On a palletizer's cross carriage, leads leave a cable chain and cross to the wrist's motor and valves. They need a shelter from things that fall from above. Positions are from the head's axis along the beam, and from the beam's centre upward.

- Support: an upright steel plate, 4 mm thick, with M4 threads at 37, heights 250 and 269. The plate's front face is free from −20 to 45 at those heights.
- The leads lie behind that face, 125 to 177 mm from it. The chain's last pin is at 30 and its rounded end reaches 47, with its top at 320.
- Cover the leads from about −100 to 80. Objects should slide off and not lie there.
- The top may rise to 400. The motor in front begins 87 mm from the plate.
- It moves with the carriage, ramping at 5 m/s², so keep it light.
- 20 a year.

The leads lie up to 177 mm behind the only fixing face, so the shelter is a roof cantilevered from an upright web. One sheet with one bend makes both: 2 mm aluminium 5052, laser-cut, about 0.2 kg in the roof, black anodised.

The roof is 205 long and reaches 177 mm back from the plate's face, just over the outermost lead. It slopes 13° along the beam, from 368 down to 322. At rest, only pieces with a friction coefficient below tan 13° = 0.23 slide off; card, at about 0.3 to 0.4, stays. It goes when the carriage ramps toward the roof's high end, which moves anything below (5 cos 13° + 9.81 sin 13°) / (9.81 cos 13° − 5 sin 13°) = 0.84. Over the chain's last pin, its underside is still 13 mm above the chain.

The bend follows the slope, with a 3 mm inner radius. Below it the web narrows to a tongue 65 wide, which lies on the free part of the plate and takes two M4 screws. At 2 mm thick it stays far from the motor in front.

CAD program (build123d, mm):

```python
"""Chain roof."""

import math
from collections import namedtuple
from functools import cache
from build123d import *

CLEAR = {4: 4.5, 5: 5.5, 6: 6.6, 8: 9, 10: 11, 12: 13.5, 16: 17.5, 20: 22}
beam_h = 200
tower_xs = (-20, 45)
roof_at, roof_angle, roof_l, roof_reach, roof_t, roof_r, roof_skirt = (-112, 368), 13, 205, 177, 2, 3, 12  # over the leads where they leave the Y chain
roof_low, roof_screws = 240, [(37, 250), (37, 269)]
Chain = namedtuple("Chain", "w h pitch radius fixed moving sag plates screw holes")  # fixed, moving: the straight runs; each keeps a link at the end of travel
slim_end = ((0,), 30)
y_chain = Chain(60, 34, 46, 93, 565, 295, 0, (-1, 1), 4, slim_end)
y_chain_z = (beam_h + y_chain.h) / 2 + y_chain.radius
tower_top = y_chain_z + y_chain.radius - y_chain.h / 2
Y = Vector(0, 1, 0)
Z = Vector(0, 0, 1)
LOW = (Align.CENTER, Align.CENTER, Align.MIN)


def aim(point, way, x=None):
    """A place at the point whose z axis is way."""
    return Plane(origin=point, z_dir=way, x_dir=x).location


def at_y(y, points):
    return [(a, y, b) for a, b in points]


def bosses(points, way, d, length, mode=Mode.ADD):
    with Locations(*[aim(p, way) for p in points]):
        Cylinder(d / 2, length, align=LOW, mode=mode)


def holes(points, way, d, depth):
    bosses(points, way, d, depth, Mode.SUBTRACT)


def polygon(points):
    area = sum(a[0] * b[1] - a[1] * b[0] for a, b in zip(points, points[1:] + points[:1]))
    return Wire.make_polygon(points if area > 0 else points[::-1])


def outline(points, r=0):
    face = Face(polygon(points))
    return face.fillet_2d(r, face.vertices()) if r else face


def folded(line, t, r):
    """The section of a sheet folded at right angles: one face follows the line, the metal lies to its left, r is the inner radius."""
    line = [Vector(p) for p in line]
    ways = [(b - a).normalized() for a, b in zip(line, line[1:])]
    lefts = [Z.cross(w) * t for w in ways]
    other = [p + s for p, s in zip(line, [lefts[0], *(a + b for a, b in zip(lefts, lefts[1:])), lefts[-1]])]
    with BuildSketch() as s:
        add(outline([(p.X, p.Y) for p in line + other[::-1]]))
        for k in range(1, len(line) - 1):
            turns_left = ways[k - 1].cross(ways[k]).Z > 0
            for corner, radius in ((line[k], r + t * turns_left), (other[k], r + t * (not turns_left))):
                fillet(s.vertices().sort_by_distance(corner)[0], radius)
    return s.sketch


@cache
def make_chain_roof():
    a, (left, right) = math.radians(roof_angle), tower_xs
    slope = Plane(at_y(0, [roof_at])[0], x_dir=Y, z_dir=(math.cos(a), 0, -math.sin(a)))
    high, low = (slope.from_local_coords((0, -roof_skirt, s)) for s in (0, roof_l))
    with BuildPart() as p:
        extrude(slope * folded([(roof_t, -roof_skirt), (roof_t, 0), (-roof_reach, 0)], roof_t, roof_r), amount=roof_l)
        corners = [(high.X, high.Z), (low.X, low.Z), (right, tower_top), (right, roof_low), (left, roof_low), (left, tower_top), (high.X + 40, tower_top + 15)]
        extrude(Plane.XZ * outline(corners), amount=-roof_t)
        holes(at_y(0, roof_screws), Y, CLEAR[4], roof_t)
    return p.part


result = make_chain_roof()
```
